A slip clutch on a thin shaft needs an abutment for its spring. The spring pushes this piece toward the shaft's free end, so nothing but its own grip holds it.

- Shaft: steel, 1.2 mm, knurled, ending 9.9 from its free end in a shoulder where it grows to 1.5, with its edge broken by 0.1. The piece is fitted from the free end up to that shoulder, which is the datum.
- Spring: 3.2 outside, 2.5 inside, bearing in the plane of the shoulder. Force 2.8 N, rising to 3.0 each time the clutch slips.
- Room: 5.4 across, and 2.5 long from the shoulder toward the free end.
- It turns with the shaft at about 200 rpm, dry or lightly greased, for the toy's life.
- 60,000 a year, fitted by a hand press, with no further fastener.

A plain ring does the job: 4.4 mm across, so that it covers the 3.2 mm spring with margin, and 2 mm long. It is moulded in acetal, which keeps a press fit well for a plastic. The mould parts at one face and a pin forms the bore.

The bore is 1.18 mm on the 1.2 mm shaft, so the ring is stretched by 1.7%. Allowing for creep, about 11 MPa of pressure remains. Over a grip of 1.7 mm that holds 11 x π x 1.2 x 1.7 x 0.2 = 14 N, more than four times the spring's 3 N, before the knurl is counted. Both ends of the bore have a 0.15 mm lead-in, so the ring can go on either way round. The shoulder alone is no sure stop for the press: the lead-in opens the bore to 1.48 at the face, so the shoulder's broken edge slips 0.09 into it and then wedges the ring open. The press must have its own stop before any rings are fitted: a punch with a hole 1.5 across and 7.9 deep, which bottoms on the shaft's free end just as the ring's face reaches the plane of the shoulder. That sets the spring's length.

The part in build123d (millimetres):

```python
"""Clutch collar."""

from build123d import *

SPINDLE_PRESS = 0.02
BORE_LEAD = 0.15
COLLAR_D = 4.4
COLLAR_LENGTH = 2
CLUTCH_TAIL_D = 1.2


def polygon_on(plane, points, r=0):
    with BuildSketch(plane) as sketch:
        Polygon(*points, align=None)
        if r:
            fillet(sketch.vertices(), r)
    return sketch.sketch


def disc(x, y, z, d):
    with BuildSketch(Plane.XY.offset(z)) as sketch, Locations((x, y)):
        Circle(d / 2)
    return sketch.sketch


def across(points, y, r=0):
    """A polygon of (x, z) that faces -y."""
    return polygon_on(Plane.XZ.offset(-y), points, r)


def bore(d, z0, z1, blind=False):
    """A bore with a lead-in at each open end, to be cut from a hub."""
    r = d / 2
    end = [(r, z1)] if blind else [(r, z1 - BORE_LEAD), (r + BORE_LEAD, z1)]
    with BuildPart() as part:
        revolve(across([(0, z0), (r + BORE_LEAD, z0), (r, z0 + BORE_LEAD), *end, (0, z1)], 0), Axis.Z)
    return part.part


d = CLUTCH_TAIL_D - SPINDLE_PRESS

with BuildPart() as part:
    extrude(disc(0, 0, 0, COLLAR_D), COLLAR_LENGTH)
    add(bore(d, 0, COLLAR_LENGTH), mode=Mode.SUBTRACT)

result = part.part
```
